- Carries the free side of a robot's wrist in a ball bearing, opposite the driven side, and lets two 4 mm cables into the wrist through its middle.
- Datum: the wrist's machined side face.
- Wrist: Ø38 bore and six M3 threads on a 46 circle.
- Bearing: 55 × 72 × 9, its inner ring from 5 to 14 mm out. It must be held on the ring by a DIN 471 circlip; its outer ring slides in the fork.
- A rubber bush for a Ø31 hole, 18 long, grips the cables.
- The cables cross the ring 28 mm out from the datum, so nothing may chafe them there.
- Swing ±130°. Radial load about 300 N at rest, 900 N in a hard stop.
- 300 a year; under a cover, lightly greased.

The load is small; the difficulty is fitting screws, bearing seat, circlip groove and cable hole into one ring. It is turned from C45, which holds a tight bearing seat and a sharp groove, and blackened.

A Ø38 pilot, 3 mm long, centres it in the wrist and takes the radial load, so the screws only clamp. A Ø60 collar, 5 mm thick, sets the bearing's place. The seat is 0.01 mm oversize, as the inner ring must not creep.

The bore is Ø31 for the bush. The M3 heads must be sunk to keep clear of the cables, but a 6.5 counterbore on the 46 circle reaches radius 26.25, and the groove's floor lies at 26. So the counterbores stop at 17 mm, above the groove, which ends at 16.15. That makes the ring 20.5 high, with the heads 0.5 mm below its end.

The model, in build123d:

```python
"""Idle ring."""

import math
from collections import namedtuple
from build123d import *

def facing(normal, x_dir):
    """Planes that look one way, by the point that they pass through."""
    return lambda x=0, y=0, z=0: Plane((x, y, z), x_dir=x_dir, z_dir=normal)


top = facing((0, 0, 1), (1, 0, 0))


def polar(radius, degrees):
    return radius * math.cos(math.radians(degrees)), radius * math.sin(math.radians(degrees))


def ring(circle, count, start=0):
    return tuple(polar(circle / 2, start + 360 * k / count) for k in range(count))


Screws = namedtuple("Screws", "m length grip points standard", defaults=[((0, 0),), "ISO4762"])
Bearing = namedtuple("Bearing", "bore outside width")
LEAD_IN, FIT = 0.5, 0.03  # chamfer of seats; a pilot's play, which comes off the shaft
PRESS = 0.01
CLEARANCE = {3: 3.4, 4: 4.5, 5: 5.5, 6: 6.6, 8: 9, 10: 11}
COUNTERBORE = {3: 6.5, 4: 8, 5: 10, 6: 11, 8: 15, 10: 18}
COUNTERSINK = 2.24  # ISO 10642: head to thread
CENTRE = ((0, 0),)
GEAR_BEARING, SHAFT_BEARING, IDLE_BEARING = Bearing(60, 78, 10), Bearing(35, 47, 7), Bearing(55, 72, 9)
SNAP_RING = Bearing(52, 62, 2)  # DIN 471 for a 55 shaft
IDLE_PILOT, IDLE_BORE, IDLE_SHOULDER = (38, 3), 31, (60, 5)
IDLE_HEIGHT, IDLE_SCREWS = 20.5, Screws(3, 25, 17, ring(46, 6))  # their heads are sunk


def outline(corners):
    """A face in XY from corners (x, y) or (x, y, radius); radii shrink where a side is too short for them."""
    points = [Vector(c[0], c[1]) for c in corners]
    count = len(points)
    sides = [points[(k + 1) % count] - points[k] for k in range(count)]
    ways = [side.normalized() for side in sides]
    halves = [math.acos(max(-1, min(1, ways[k - 1].dot(ways[k])))) / 2 for k in range(count)]
    wanted = [(c[2] if len(c) > 2 else 0) * math.tan(h) for c, h in zip(corners, halves)]
    room = [min(1, side.length / max(wanted[k] + wanted[(k + 1) % count], 1e-9)) for k, side in enumerate(sides)]
    cuts = [wanted[k] * min(room[k - 1], room[k]) for k in range(count)]
    edges = []
    for k, point in enumerate(points):
        start, end = point + ways[k] * cuts[k], points[(k + 1) % count] - ways[k] * cuts[(k + 1) % count]
        if cuts[k] > 1e-6:
            middle = point + (ways[k] - ways[k - 1]).normalized() * cuts[k] * math.tan(halves[k] / 2)
            edges.append(Edge.make_three_point_arc(point - ways[k - 1] * cuts[k], middle, start))
        if (end - start).length > 1e-6:
            edges.append(Edge.make_line(start, end))
    face = Face(Wire(edges))
    return face if face.normal_at().Z > 0 else -face


def revolved(profile, plane=Plane.XY):
    """A solid of revolution about the plane's normal, from corners (radius, height)."""
    return plane.location * Solid.revolve(Plane.XZ * outline(profile), 360, Axis.Z)


def turned(profile, plane=Plane.XY, mode=Mode.ADD):
    revolve(plane.location * (Plane.XZ * outline(profile)), Axis(plane.origin, plane.z_dir), mode=mode)


def at(plane, point, height=0):
    """The plane, moved to a point on it and along its normal."""
    return Plane(plane.from_local_coords((*point, height)), x_dir=plane.x_dir, z_dir=plane.z_dir)


def sunk(plane, profile, points=CENTRE):
    add([revolved(profile, at(plane, point)) for point in points], mode=Mode.SUBTRACT)


def cleared(plane, screws, above=0):
    """Holes for the screws, from the face that their heads bear on; counterbored so far above it."""
    r, seat = CLEARANCE[screws.m] / 2, COUNTERBORE[screws.m] / 2
    if screws.standard == "ISO10642":
        sink = COUNTERSINK * screws.m / 2
        head = [(0, 0), (sink, 0), (r, r - sink)]
    else:
        head = [(0, above), (seat, above), (seat, 0), (r, 0)] if above else [(0, 0), (r, 0)]
    sunk(plane, [*head, (r, -screws.grip), (0, -screws.grip)], screws.points)


def chamfered(*corners):
    """A turned profile; a third value on a corner is its chamfer."""
    profile = []
    for before, corner, after in zip(corners[-1:] + corners[:-1], corners, corners[1:] + corners[:1]):
        point = Vector(*corner[:2])
        ends = [point + (Vector(*other[:2]) - point).normalized() * corner[2] for other in (before, after)] if len(corner) > 2 else [point]
        profile += [(round(p.X, 3), round(p.Y, 3)) for p in ends]
    return profile


C = LEAD_IN
GEAR_SEAT_R, SHAFT_SEAT_R, IDLE_SEAT_R = ((bearing.bore + PRESS) / 2 for bearing in (GEAR_BEARING, SHAFT_BEARING, IDLE_BEARING))
SNAP_Z = IDLE_SHOULDER[1] + IDLE_BEARING.width
IDLE_PROFILE = chamfered((IDLE_BORE / 2, -IDLE_PILOT[1], 1), ((IDLE_PILOT[0] - FIT) / 2, -IDLE_PILOT[1], C), ((IDLE_PILOT[0] - FIT) / 2, 0), (IDLE_SHOULDER[0] / 2, 0), (IDLE_SHOULDER[0] / 2, IDLE_SHOULDER[1]),
                         (IDLE_SEAT_R, IDLE_SHOULDER[1]), (IDLE_SEAT_R, IDLE_HEIGHT, C), (IDLE_BORE / 2, IDLE_HEIGHT, 1))
SNAP_GROOVE = 2.15  # DIN 471

with BuildPart() as idle:
    turned(IDLE_PROFILE)
    turned([(SNAP_RING.bore / 2, SNAP_Z), (IDLE_BEARING.bore, SNAP_Z), (IDLE_BEARING.bore, SNAP_Z + SNAP_GROOVE), (SNAP_RING.bore / 2, SNAP_Z + SNAP_GROOVE)], mode=Mode.SUBTRACT)
    cleared(top(z=IDLE_SCREWS.grip), IDLE_SCREWS, IDLE_HEIGHT - IDLE_SCREWS.grip)

result = idle.part
```
